- Sole plate of a walking exoskeleton, under the wearer's heel and midfoot.
- Datum: the line of two M5 screws, 28 mm apart fore and aft, that hold the plate to the leg; y runs inward under the foot.
- A leg block 44 mm long stands on the plate from y = -18.5 to 5.5.
- Below lies a stiffener, 44 mm wide, from y = -18.5 to 99.5. It has M3 threads at y = 31.5, 14 mm either side of centre, and one at y = 89.5 on the centre.
- Padded foot bindings, 5 mm thick, are held on both sides of the foot by 4 mm rivets. These sit 34 mm fore and aft of centre and 16 mm above the sole. About 115 mm is needed between the sides.
- At push-off 785 N bears on the front edge, over a rubber sole. Nothing may stand proud under the foot.
- Indoors, 100 a year.

In flat stance the floor carries the wearer, and the stiffener carries the reach from the leg, so this piece can be thin sheet. With 785 N on the front edge it sees about 190 MPa, right at yield, so I'll test that. I choose 3 mm 5052-H32, which bends without cracking at an inner radius of 3 mm. It is laser-cut, folded on the brake and tumbled.

The sole is 124 mm long. Flanges 30 mm high stand on both sides, with 116 mm between their inner faces, and carry the 4.2 mm rivet holes. On the outer side the leg block is in the way, so there are two flanges of 20 mm with a 52 mm gap, which leaves 4 mm at each end of the block.

A tongue 44 mm wide runs out under the block to take the two M5 screws. The three M3 holes are countersunk from above, so that no head presses into the foot.

All four corners of the sole are rounded to 14 mm and the flanges' top corners to 5 mm, since the other ankle swings past the inner side at each step. Left square, the sole's inner corners would stand 6 mm further out than the outer ones, as bare points of 3 mm metal.

The part in build123d (millimetres):

```python
"""Foot plate. Sole plate with flanges that the binding is riveted to, drawn with Z up the leg and Y inward.
The origin is on the underside, at the tongue's outer end; the line of the M5 screws, the brief's y = 0, is at Y = 18.5."""

import math
from build123d import *

UP = (0, 0, 1)
PLUS_Y = (0, 1, 0)
CLEAR = {2.5: 2.9, 3: 3.4, 4: 4.5, 5: 5.5, 6: 6.6}


def both(*spots):
    """The spots and their mirror images across X."""
    return [(side * x, *rest) for x, *rest in spots for side in (1, -1)]


ARM_HALF = 22
FOOT_SCREWS = (-14, 14)
FOOT_SCREW_Z = -18.5
FOOT_PLATE_T = 3
STIFFENER_SCREWS = [*both((14, 50)), (0, 108)]
FOOT_HALF, FOOT_INNER, FOOT_OUTER, FOOT_FLANGE = 62, -143, -21, 30
FOOT_RIVET = (34, 16)
RIVET_HOLE = 4.2


def fillet_runs(corners, closed=True):
    """Lines (start, end) and arcs (start, middle, end) through corners (x, y) or (x, y, radius)."""
    points, turns = [Vector(*c[:2]) for c in corners], []
    for k, (corner, here) in enumerate(zip(corners, points)):
        if len(corner) < 3 or not closed and k in (0, len(points) - 1):
            turns.append((here,))
            continue
        back, on = (points[k - 1] - here).normalized(), (points[(k + 1) % len(points)] - here).normalized()
        half, radius = math.radians(back.get_angle(on)) / 2, corner[2]
        reach = radius / math.tan(half)
        turns.append((here + back * reach, here + (back + on).normalized() * (radius / math.sin(half) - radius), here + on * reach))
    runs = []
    for k, turn in enumerate(turns):
        if len(turn) == 3:
            runs.append(turn)
        following = turns[(k + 1) % len(turns)][0]
        if (closed or k < len(turns) - 1) and (following - turn[-1]).length > 1e-6:
            runs.append((turn[-1], following))
    return runs


def edges_of(runs):
    return [Edge.make_line(*run) if len(run) == 2 else Edge.make_three_point_arc(*run) for run in runs]


def outline(corners, mode=Mode.ADD):
    """A polygon with rounded corners in the open sketch."""
    add(Face(Wire(edges_of(fillet_runs(corners)))), mode=mode)


def symmetric(half):
    """Corners of an outline from those of its +X half, bottom to top."""
    return [*half, *((-x, *rest) for x, *rest in reversed(half) if x)]


def layer(corners, z0, z1, mode=Mode.ADD, plane=Plane.XY):
    """Extrudes an outline between two heights over a plane."""
    with BuildSketch(plane.offset(z0), mode=Mode.PRIVATE) as sketch:
        outline(corners)
    extrude(sketch.sketch, amount=z1 - z0, dir=plane.z_dir, mode=mode)


def on(spots, z):
    return [(x, y, z) for x, y in spots]


def bore(points, face, *steps, lead=0):
    """Stepped holes into a face that looks along `face`: steps of (diameter, depth), and a 45 degree lead-in."""
    profile, top = [(0, 0)], 0
    for diameter, depth in steps:
        profile += [(diameter / 2 + lead, 0), (diameter / 2, -lead)] if lead and not top else [(diameter / 2, -top)]
        profile.append((diameter / 2, -depth))
        top = depth
    section = Face(Wire.make_polygon([(r, 0, z) for r, z in [*profile, (0, -top)]]))
    drill = Solid.revolve(section, 360, Axis.Z)
    add([Plane(origin=point, z_dir=face).location * drill for point in points], mode=Mode.SUBTRACT)


def countersunk(points, face, size, through):
    """For ISO 10642 heads, 2.24 d across."""
    bore(points, face, (CLEAR[size], through), lead=(2.24 * size - CLEAR[size]) / 2)


ACROSS_X = Plane.YZ  # sketches in (Y, Z), heights along X


def angle_section(corner, way, leg, height, thickness):
    """Corners of a flange that is bent up at x = corner from a floor that runs `leg` the given way; inner radius of one thickness."""
    inside = corner + way * thickness
    return [(corner, 0, 2 * thickness), (corner + way * leg, 0), (corner + way * leg, thickness), (inside, thickness, thickness), (inside, height), (corner, height)]


FOOT_FLAT = (2 * FOOT_PLATE_T - FOOT_OUTER, -FOOT_INNER - 2 * FOOT_PLATE_T)
FOOT_OUTLINE = symmetric([(ARM_HALF, 0, 3), (ARM_HALF, FOOT_FLAT[0], 2), (FOOT_HALF, FOOT_FLAT[0], 14), (FOOT_HALF, FOOT_FLAT[1], 14)])
FOOT_FLANGES = [(-FOOT_INNER, -1, (-46, 46)), (-FOOT_OUTER, 1, (-46, -26)), (-FOOT_OUTER, 1, (26, 46))]  # outer face, the way to the sole, span

with BuildPart() as plate:
    layer(FOOT_OUTLINE, 0, FOOT_PLATE_T)
    for face, way, span in FOOT_FLANGES:
        layer(angle_section(face, way, 2 * FOOT_PLATE_T + 1, FOOT_FLANGE, FOOT_PLATE_T), *span, plane=ACROSS_X)
    fillet(plate.edges().filter_by(Axis.Y).group_by(Axis.Z)[-1], 5)  # the flanges' top corners, since the other ankle swings past
    bore(both((FOOT_RIVET[0], -FOOT_INNER, FOOT_PLATE_T + FOOT_RIVET[1])), PLUS_Y, (RIVET_HOLE, -FOOT_INNER))
    bore([(x, -FOOT_SCREW_Z, FOOT_PLATE_T) for x in FOOT_SCREWS], UP, (CLEAR[5], FOOT_PLATE_T))
    countersunk(on(STIFFENER_SCREWS, FOOT_PLATE_T), UP, 3, FOOT_PLATE_T)

result = plate.part
```
